In a mist collector 834 mm deep and 1,520 mm wide inside, a deck must part dirty air below from clean air above, seat two bag filters and lead stray oil to the doors, whose sills are level with the seats. From the middle of the front wall, the bags centre 322 mm back and 342 mm to each side, on gaskets 538 mm square inside and 558 mm outside; 12 mm cradle posts with 8 mm spigots stand 250 mm to front and back and 319 mm to the sides of each centre, 14 mm handle stops with 8 mm spigots point forward 15 mm below the seat and 90 mm to each side, and a 16 mm drain tube leaves 17 mm back. Prefilter racks hang below, eight clamp lugs pull up with 350 N each, and air lifts with 1 kPa. A seam 28 mm deep and 4 mm thick stands mid-back, and the end walls return 38 mm inward along the front, flush with the front wall; 120 a year.

One folded sheet makes gutter, seat and slope, so no seam between them can leak dirty air. It is 2 mm mild steel, laser cut, and welded in all round.

- **Gutter:** 34 mm wide and 30 mm deep, directly behind the sills. It catches oil before a door is opened, and its upright side stiffens the front edge and takes the handle stops.
- **Seat:** level, so the gaskets are squeezed evenly. Each 532 mm square window ends 3 mm inside its gasket.
- **Back:** the last 198 mm rise by 10 mm, about 3°, so oil runs forward from the wall.

The outline leaves 1 mm at each end wall and is notched round the seam, so the deck can be fitted between the standing end and back walls. It fills the full depth, so the front wall is laid on last. Holes for the drain tube and for the spigots of posts and stops are 0.2 mm over size. They place those parts for welding, which also seals the holes.

CAD program (CadQuery, mm):

```python
"""Filter deck. A gutter along the doors, a level seat for the bags, and an apron that rises to the back wall.

The origin is the middle of the cabinet, 417 behind the front wall's inner face, on the underside of the seat; X points to the back, Z up.
Heights whose names end in _Z are measured from the shop floor.
"""

from math import cos, radians, sin, tan
import cadquery as cq

WIDTH = 838
LENGTH = 1524  # two filter bays
WALL = 2
FIT_UP = 1  # gap at each side of a part that is welded between two walls, or over them
INNER_X, INNER_Y = WIDTH / 2 - WALL, LENGTH / 2 - WALL
WALL_RETURN, SEAM = 40, 30  # fold on the door side, standing seam in the back
SLIP = 0.2
DECK_Z = 790  # top of the filter deck under the bags
DECK_GUTTER_W, DECK_GUTTER_DEEP, DECK_APRON_W, DECK_APRON_RISE = 34, 30, 200, 10  # a gutter behind the sills; the back falls toward it
DECK_STEP_X = DECK_GUTTER_W + WALL - INNER_X
DECK_DRAIN_X = DECK_GUTTER_W / 2 - INNER_X
DECK_DRAIN_D = 16
BAY_Y = 342
FILTER_X = -95
BAG_WINDOW = 532
FILTER_WINDOW_R = 10
HEADER_H = 22
HEADER_GASKET_T = 10
HEADER_SQUEEZE = 4
HEADER_Z = DECK_Z + HEADER_GASKET_T - HEADER_SQUEEZE
GUIDE_X = 250
GUIDE_Y = 319
GUIDE_STEM_D = 8
LOCK_Y = 292
LOCK_D = 10
CAM_D = 32
CAM_THROW = 7.5
LOCK_DIP = 15
CAM_PAST = 8
LOCK_Z = HEADER_Z + HEADER_H + CAM_D / 2 + CAM_THROW * cos(radians(CAM_PAST))
LOCK_STOP_D = 14
LOCK_STOP_SPIGOT = 8
LOCK_STOP_Z = DECK_Z - DECK_GUTTER_DEEP / 2
LOCK_STOP_Y = LOCK_Y - (LOCK_Z - LOCK_STOP_Z) / tan(radians(LOCK_DIP)) + (LOCK_D + LOCK_STOP_D) / 2 / sin(radians(LOCK_DIP))
SIDES = (-1, 1)


def outline(corners):
    """A face through corners (u, v) or (u, v, radius)."""
    sketch = cq.Sketch().face(cq.Wire.makePolygon([cq.Vector(c[0], c[1]) for c in corners], close=True))
    for u, v, radius in (c for c in corners if len(c) == 3):
        sketch = sketch.vertices(cq.selectors.NearestToPointSelector((u, v, 0))).fillet(radius).reset()
    return sketch


def folded(line, t):
    """The section of a sheet that lies left of a line. Inside radii are one thickness, or a corner's third number."""
    points = [cq.Vector(p[0], p[1]) for p in line]
    ways = [(b - a).normalized() for a, b in zip(points, points[1:])]
    near, far = [], []
    for given, p, a, b in zip(line, points, [ways[0], *ways], [*ways, ways[-1]]):
        q = p + cq.Vector(-a.y - b.y, a.x + b.x) * (t / (1 + a.dot(b)))
        turn, r = a.cross(b).z, given[2] if len(given) == 3 else t
        radii = ((), ()) if abs(turn) < 1e-9 else ((r + t,), (r,)) if turn > 0 else ((r,), (r + t,))
        near.append((p.x, p.y, *radii[0]))
        far.append((q.x, q.y, *radii[1]))
    return outline(near + far[::-1])


def drill(workplane, places, d, reach=10):
    """Round holes through all that lies within reach of the plane."""
    return workplane.pushPoints(places).circle(d / 2).extrude(reach, both=True)


def window(workplane, places, w, h, r, reach=20):
    return workplane.pushPoints(places).box(w, h, 2 * reach).edges("|Z").fillet(r)


def inside_plan():
    """The deck lies against the back wall, and the door wall is laid on it last; it clears the end walls, their returns and the standing seam."""
    x, y, seam, notch, front = INNER_X, INNER_Y - FIT_UP, WALL + FIT_UP, WIDTH / 2 - SEAM - FIT_UP, LENGTH / 2 - WALL_RETURN - FIT_UP
    half = [(notch, seam), (x, seam, WALL), (x, y, WALL), (FIT_UP - x, y, WALL), (FIT_UP - x, front), (-x, front - FIT_UP)]
    return outline(half + [(c[0], -c[1], *c[2:]) for c in half[::-1]])


def guide_places(bay, side):
    return [(FILTER_X + k * GUIDE_X, bay * BAY_Y + side * GUIDE_Y) for k in SIDES]


line = [(-WIDTH / 2, -DECK_GUTTER_DEEP), (DECK_STEP_X, -DECK_GUTTER_DEEP), (DECK_STEP_X, 0), (WIDTH / 2 - DECK_APRON_W, 0), (WIDTH / 2, DECK_APRON_RISE)]
pegs = [(k * BAY_Y + s * LOCK_STOP_Y, LOCK_STOP_Z - DECK_Z + WALL) for k in SIDES for s in SIDES]
guides = [p for bay in SIDES for side in SIDES for p in guide_places(bay, side)]

plan = cq.Workplane("XY").placeSketch(inside_plan()).extrude(DECK_GUTTER_DEEP, both=True)
result = (
    cq.Workplane("XZ")
    .placeSketch(folded(line, WALL))
    .extrude(LENGTH / 2, both=True)
    .intersect(plan)
    .cut(window(cq.Workplane("XY"), [(FILTER_X, s * BAY_Y) for s in SIDES], BAG_WINDOW, BAG_WINDOW, FILTER_WINDOW_R))
    .cut(drill(cq.Workplane("XY", origin=(0, 0, -DECK_GUTTER_DEEP)), [(DECK_DRAIN_X, 0)], DECK_DRAIN_D + SLIP))
    .cut(drill(cq.Workplane("YZ", origin=(DECK_STEP_X, 0, 0)), pegs, LOCK_STOP_SPIGOT + SLIP))  # lock stops and cradle guides are plug welded
    .cut(drill(cq.Workplane("XY"), guides, GUIDE_STEM_D + SLIP))
)
```
